A dancing toy sits down on this piece and spins on it. It is driven all the time, but must slip when it first touches the floor.
- Datum: the vertical spin axis, z up from the floor when seated.
- The 4 mm steel shaft has an 8 mm flange from z = 17.5 to 18.5, which passes the toy's weight down. Friction on it is the drive.
- A coil spring of 1.4 N, 8.5 mm outside and 7.5 mm inside, stands on a washer at z = 8.8 and presses this piece up against the flange.
- A washer 9 mm across lies on top of the flange. The body's underside is at z = 19.4.
- A soft pad, 1.3 mm thick, snaps in from below and covers the spring.
- The legs leave a radius of 19 mm up to z = 9, and 15 mm above that.
- Load: 4 N, and about 5 mN m before it slips; a child may press harder.
- 200,000 a year.

The toy balances on this piece, so the foot uses most of the room between the legs: 35.6 mm across. Above the rim it narrows in a slightly bulging curve to 15.2 mm, where the thighs come close.

A web 1.5 mm thick crosses the cone at z = 17.5. The flange rests on its top and the spring pushes on its underside, so the web is both clutch face and spring seat. The touch-down load is the spring's 1.4 N alone, and the toy's weight adds to it once seated. No other clutch part is needed.

A sleeve 7 mm across runs down inside the spring. It gives 8.2 mm of bearing on the shaft, in a 4.15 mm bore, so the foot stays square when the toy leans.

Inside the rim a 0.28 mm bead holds the pad without glue. The shape is round throughout and is moulded in ABS, with a core pin for the bore.

CAD program (OpenSCAD, mm):

```openscad
// Pedestal.

$fn = 96;

WALL = 1.5;
DRAFT = 0.6;
PLAY = 0.2;
CONE_R = 17.8;
CONE_TOP_R = 7.6;
CONE_TOP = 18.8;
CONE_RIM = 4.4;
PAD_T = 1.3;
SPIN_SHAFT_D = 4;
SPIN_FLANGE_Y = [17.5, 18.5];
WASHER_D = 9;
WASHER_T = 0.8;
SLEEVE_D = 7;
CLIP_Y = 7.4;
CLIP_T = 0.6;
CONE_SPRING_Y = [CLIP_Y + CLIP_T + WASHER_T, SPIN_FLANGE_Y[0] - WALL];

eps = 0.01;
ARC_STEPS = 12;

function xy(p) = [p[0], p[1]];
function unit(v) = v / norm(v);

// The arc that rounds the convex corner p between a and b, counterclockwise.
function arc(a, p, b, r) =
    let (
        u = unit(a - p),
        v = unit(b - p),
        half = acos(u * v) / 2,
        centre = p + unit(u + v) * r / sin(half),
        start = atan2(u[0], -u[1]),
        turn = 180 - 2 * half
    )
    [for (i = [0 : ARC_STEPS])
        let (t = start + turn * i / ARC_STEPS)
        centre + r * [cos(t), sin(t)]];

// A closed outline through (x, y, corner radius).
function outline(points) =
    let (n = len(points))
    [for (k = [0 : n - 1])
        let (p = points[k])
        each len(p) > 2
            ? arc(xy(points[(k + n - 1) % n]), xy(p), xy(points[(k + 1) % n]), p[2])
            : [p]];

function taper(length, draft = DRAFT) = abs(length) * tan(draft);

// A boss along z, d across at its tip, sunk into the wall above its root.
module post(root, tip, d) {
    h = root - tip + eps;
    translate([0, 0, tip])
        cylinder(h = h, r1 = d / 2, r2 = d / 2 + taper(h));
}

module hole(z0, z1, d) {
    translate([0, 0, z0 - eps])
        cylinder(h = z1 - z0 + 2 * eps, d = d);
}

// A chamfer in a bore's upper mouth.
module lead_in(z, d) {
    translate([0, 0, z - 0.4])
        cylinder(h = 0.4 + eps, r1 = d / 2 - 0.1, r2 = d / 2 + 0.3 + eps);
}

// A solid of revolution about z, from (radius, z, corner radius).
module turned(points) {
    rotate_extrude()
        polygon(outline(points));
}

// the pad is pressed in past a bead
PAD_SEAT_R = CONE_R - 1.9;
PAD_BEAD = 0.28;

seat = SPIN_FLANGE_Y[0];
low = CONE_SPRING_Y[0];
high = CONE_SPRING_Y[1];
recess = WASHER_D / 2 + PLAY;

shell = [
    [recess + 0.05, CONE_TOP],
    [recess, seat],
    [0, seat],
    [0, high],
    [CONE_TOP_R, high],
    [PAD_SEAT_R - 0.05, CONE_RIM - 0.6],
    [PAD_SEAT_R - 0.02, PAD_T + 1.2],
    [PAD_SEAT_R - PAD_BEAD, PAD_T + 0.8],
    [PAD_SEAT_R - PAD_BEAD, PAD_T],
    [CONE_R, PAD_T],
    [CONE_R - 0.1, CONE_RIM, 0.8],
    [CONE_R - 0.9, CONE_RIM + 0.3],
    [12.6, 12.2, 30],
    [CONE_TOP_R, CONE_TOP, 0.8]
];

difference() {
    union() {
        turned(shell);
        post(high, low + 0.5, SLEEVE_D);
    }
    hole(low, seat, SPIN_SHAFT_D + 0.15);
    lead_in(seat, SPIN_SHAFT_D + 0.15);
}
```
